- Carries a belt drive with a vertical shaft, behind a gantry's upright carriage plate.
- Datum: the shaft's axis, x along the beam, y rearward.
- Carriage plate: 4.76 mm steel, 204 wide, centred at x −17, its rear face at y −29.
- Bearing housing: 40 mm spigot, four M5 screws on a 38 mm square.
- Idler axles: M8 at (±42, 34).
- Pillars to an upper plate, with 10 mm pilots: (66, −12), (−60, 5), (−20, 61).
- Also M12 sensor (−146, 14), M8 earth stud (−118, 32), M6 cable post (−140, 40).
- A cable chain runs past at y 76.
- The belt pulls 370 N along x at y 60.
- 12 a year.

Everything the drive needs is a hole at a set place, so a laser-cut plate suits it: 4.76 mm S235, welded to the carriage plate. Two 30 mm tabs on its front edge key into slots there and fix its position before welding. The belt's pull acts 89 mm behind that joint, a moment of 33 N m, or about 250 N at tabs 130 mm apart.

The rear edge stops at y 72, 4 mm short of the chain. The left end runs out to x −159 to carry the sensor, the cable post and the earth stud.

The bearing's hole is 40.2 mm. Two pillar holes are reamed to 10 mm and locate the upper plate. The third is 10.4 mm, so that three pilots don't fight each other. Powder coating follows welding, with a 20 mm circle round the earth stud's hole masked on the upper face, because the stud's nut must clamp on bare steel to earth the carriage. The bearing's hole, the pillar holes and the M5 threads are plugged: a coat of 0.08 mm would close a 10 mm hole to 9.84 mm, and its pilot would not enter.

The model, in FreeCAD:

```python
"""Carriage deck."""

import FreeCAD as App
import Part
from FreeCAD import Vector

PLATE = 4.76
CLEAR = {3: 3.4, 4: 4.5, 5: 5.5, 6: 6.6, 8: 9, 10: 11, 12: 13}
TAB = 4
SWITCH_HOLE = 12.5
BELT_BACK = 1.0
IDLER_D = 50
IDLER_R = IDLER_D / 2 + BELT_BACK
HOUSING_HOLES = 38
SPIGOT_D = 40
BEAM = 60
BEAM_Y = 275
BEAM_FRONT = BEAM_Y - BEAM / 2
BEAM_REAR = BEAM_Y + BEAM / 2
HG_HEIGHT = 28
X_BELT_Y = BEAM_REAR + BELT_BACK
X_DRIVE = (160, 246)
CARRIAGE_X = 143
CARRIAGE_WIDTH = 204
CARRIAGE_BACK = BEAM_FRONT - HG_HEIGHT
DECK_REAR = 318
DECK_TABS = [(-80, -50), (50, 80)]  # from the carriage's middle
X_IDLERS = [(x, X_BELT_Y - IDLER_R - X_DRIVE[1]) for x in (-42, 42)]
DECK_SPACERS = [(-20, 61), (66, -12), (-60, 5)]
X_SWITCH = (-146, 14)
LEAD_POST = (-140, 40)
CARRIAGE_STUD = (-118, 32)
BOTH = (-1, 1)


def corners(dx, dy=None, at=(0, 0)):
    return [(at[0] + i * dx / 2, at[1] + j * (dy or dx) / 2) for i in BOTH for j in BOTH]


def outline(points):
    vectors = [Vector(x, y, 0) for x, y in points]
    return Part.Face(Part.makePolygon(vectors + vectors[:1]))


def holes(d, points=((0, 0),)):
    return [Part.makeCylinder(d / 2, PLATE + 2, Vector(x, y, -1)) for x, y in points]


def tab(xs, ys, origin=(0, 0)):
    """xs and ys: its two spans, in a frame where the plate's zero lies at origin."""
    (x0, x1), (y0, y1) = ((min(span) - zero, max(span) - zero) for span, zero in zip((xs, ys), origin))
    return Part.makeBox(x1 - x0, y1 - y0, PLATE, Vector(x0, y0, 0))


def housing_holes():
    return holes(SPIGOT_D + 0.2) + holes(5, corners(HOUSING_HOLES))


AXLE_HOLE = 8.2
PILOT_HOLE = 10


def deck_spacer_holes():
    """Two locate, the third is free."""
    return holes(PILOT_HOLE, DECK_SPACERS[1:]) + holes(PILOT_HOLE + 0.4, DECK_SPACERS[:1])


left, right = (CARRIAGE_X - X_DRIVE[0] + way * (CARRIAGE_WIDTH / 2 - 3) for way in BOTH)
front, rear, (x, y) = CARRIAGE_BACK - X_DRIVE[1], DECK_REAR - X_DRIVE[1], X_SWITCH
deck = outline([(left, front), (right, front), (right, rear), (left + 50, rear), (x + 10, y + 36), (x - 13, y + 36), (x - 13, y - 12)]).extrude(Vector(0, 0, PLATE))
tabs = [tab(span, (front - TAB, front), (X_DRIVE[0] - CARRIAGE_X, 0)) for span in DECK_TABS]
deck = deck.fuse(tabs).removeSplitter()
deck = deck.cut(
    housing_holes()
    + holes(AXLE_HOLE, X_IDLERS)
    + deck_spacer_holes()
    + holes(CLEAR[6], [LEAD_POST])
    + holes(CLEAR[8], [CARRIAGE_STUD])
    + holes(SWITCH_HOLE, [X_SWITCH])
)

result = deck
Part.show(result)
```
